Design the piece that joins a levelling foot to the side wall of a 60 kg benchtop machine.

- The foot has an M10 stem, vertical, 42 mm in from the wall's inner face. It comes up through an 11 mm hole in the floor sheet and reaches 22 mm above it.
- The wall is 12 mm aluminium with two M6 clearance holes, 16 mm apart and 8 mm above the floor sheet, centred on the stem.
- The foot must screw up and down for levelling. A lock nut below the floor secures it.
- With 13 kg of work and tools aboard, and the machine rocking on two feet, one foot carries 360 N.
- Needed: 1,200 a year.

The foot pushes up 42 mm from the wall, so the block is a short cantilever: 360 N x 42 mm = 15.1 N m. The two M6 screws sit 8 mm from the block's edge, so together they pull 1.9 kN, under 1 kN each, which an M6 holds easily.

A plain milled block of 6061 does it, 53 x 30 x 16 mm. The 16 mm height puts the screws at mid-height and gives the stem 1.6 diameters of thread. At the wall the section modulus is 30 x 16²/6 = 1,280 mm³, so bending is about 12 MPa.

The block runs 11 mm past the stem's axis, which leaves 6 mm of metal round the thread. The M6 threads are 17 mm deep and end well short of the M10 hole. It is hidden inside the base, so tumbling the edges is finish enough.

CAD program (OpenSCAD, mm):

```openscad
// Foot block.

$fn = 96;

eps = 0.01;

PITCH = 1;  // M6
DRILL_POINT = 0.3;
SHELL = 2;
BASE_HALF = 340;
INSIDE = BASE_HALF - SHELL;
FOOT_X = 284;
FRAME_T = 12;
FRAME_X = INSIDE - FRAME_T;
FOOT_BLOCK_H = 16;
FOOT_SCREW_Y = [-8, 8];

reach = FRAME_X - FOOT_X;

// Blind thread down from z = 0, with the tap drill three pitches deeper.
module tap(m, depth) {
    core = m - PITCH;
    floor_depth = depth + 3 * PITCH;
    rotate_extrude()
        polygon([
            [0, eps],
            [m / 2, eps],
            [m / 2, -depth],
            [core / 2, -depth],
            [core / 2, -floor_depth],
            [0, -floor_depth - DRILL_POINT * core]
        ]);
}

difference() {
    translate([-11, -15, 0])
        cube([reach + 11, 30, FOOT_BLOCK_H]);

    translate([0, 0, -eps])
        cylinder(d = 10, h = FOOT_BLOCK_H + 2 * eps);

    for (y = FOOT_SCREW_Y)
        translate([reach, y, FOOT_BLOCK_H / 2])
            rotate([0, 90, 0])
                tap(6, 17);
}
```
